Inside a robot's wrist a hollow shaft is turned at 1:1 by a parallel shaft 48 mm away, whose teeth will be cut to suit this wheel. Peak torque is 25 Nm, at 3830 rpm in oil, with frequent reversals.

The wheel's seat on the hollow shaft is 25.012 mm across, with a key 5 mm wide and 20 long that stands 2 mm out of it. A shoulder and a circlip leave 22 mm of length. A third shaft, 25 mm thick, passes on the other side, also 48 mm from the wheel's axis. The wheel is put on at assembly, when its teeth are already hard, and must not work loose. 500 are needed each year.

At 1:1 the pitch circle is 48 mm, which I divide into 24 teeth of module 2. The outside is then 52 mm and clears the passing shaft by 48 − 26 − 12.5 = 9.5 mm. The teeth take the whole 22 mm of length, so the wheel is a plain disc without a hub.

The tooth force is 25 / 0.024 = 1040 N. The keyway is the thin place: it reaches 14.8 mm from the axis, and the tooth roots lie at 21.5 mm. I cut it under a tooth, where the metal is thickest. The key's flank carries 2000 N on 15 × 2 mm, or 67 MPa.

The wheel is 16MnCr5, turned, hobbed, broached and case hardened, with its bore ground to 25 mm. That is 0.012 mm tight on the seat, so reversals can't rock it. At 130 °C the bore opens by about 0.03 mm and the wheel slides on, and that heat leaves the teeth hard.

The part in FreeCAD (millimetres):

```python
"""A5 wheel."""

import math

import FreeCAD as App
import Part
from FreeCAD import Vector

UP = Vector(0, 0, 1)
SPUR_MODULE = 2
SPUR_WIDTH = 22
A5_TEETH = 24
SMALL_KEY = (5, 20, 3)  # DIN 6885 A: wide, long, and the seat's depth. The small one only lies in hubs that are pressed or shrunk on


def polar(r, angle, z=0):
    return Vector(r * math.cos(math.radians(angle)), r * math.sin(math.radians(angle)), z)


def hub_depth(width):
    return {5: 2.3, 6: 2.8, 10: 3.3}[width]  # DIN 6885


def keyway(d, start, end, width):
    return Part.makeBox(d / 2 + hub_depth(width), width, end - start, Vector(0, -width / 2, start))


BACKLASH = 0.15


def tooth_flank(module, teeth, points=5, backlash=BACKLASH):
    """Radius and half angle along an involute flank of 20 degrees, from base circle to tip."""
    pitch = module * teeth / 2
    base, tip = pitch * math.cos(math.radians(20)), pitch + module

    def involute(r):
        return math.sqrt(max((r / base) ** 2 - 1, 0)) - math.acos(min(base / r, 1))

    radii = [base + (tip - base) * k / (points - 1) for k in range(points)]
    return [(r, math.degrees((math.pi * module / 2 - backlash) / (2 * pitch) + involute(pitch) - involute(r))) for r in radii]


def spline(points):
    curve = Part.BSplineCurve()
    curve.interpolate(points)
    return curve.toShape()


def toothed_prism(module, teeth, start, end):
    """The involute teeth of a spur gear, with a tooth on +x and pointed tips that reach out of the blank."""
    flank, step = tooth_flank(module, teeth), 360 / teeth
    root = module * teeth / 2 - 1.25 * module
    (base, foot), (tip, land) = flank[0], flank[-1]
    edges = []
    for k in range(teeth):
        mid = step * k
        peak = polar(tip + 1, mid, start)
        edges += [
            Part.makeLine(polar(root, mid - foot, start), polar(base, mid - foot, start)),
            spline([polar(r, mid - a, start) for r, a in flank]),
            Part.makeLine(polar(tip, mid - land, start), peak),
            Part.makeLine(peak, polar(tip, mid + land, start)),
            spline([polar(r, mid + a, start) for r, a in reversed(flank)]),
            Part.makeLine(polar(base, mid + foot, start), polar(root, mid + foot, start)),
            Part.Arc(
                polar(root, mid + foot, start),
                polar(root, mid + step / 2, start),
                polar(root, mid + step - foot, start),
            ).toShape(),
        ]
    return Part.Face(Part.Wire(edges)).extrude(UP * (end - start))


TUBE_JOURNAL = 25


def wheel_blank(teeth, bore, chamfer=0.5):
    """A bored disc with its rims chamfered."""
    blank = Part.makeCylinder(SPUR_MODULE * (teeth + 2) / 2, SPUR_WIDTH)
    blank = blank.cut(Part.makeCylinder(bore / 2, SPUR_WIDTH))
    blank = blank.makeChamfer(chamfer, [e for e in blank.Edges if isinstance(e.Curve, Part.Circle)])
    # the seam lies in a tooth gap and in the keyway, so that it splits no face
    return blank.rotated(Vector(0, 0, 0), UP, 180 / teeth)


bore = TUBE_JOURNAL

wheel = wheel_blank(A5_TEETH, bore)
wheel = wheel.common(toothed_prism(SPUR_MODULE, A5_TEETH, -1, SPUR_WIDTH + 1))
wheel = wheel.cut(keyway(bore, 0, SPUR_WIDTH, SMALL_KEY[0]))

result = wheel
Part.show(result)
```
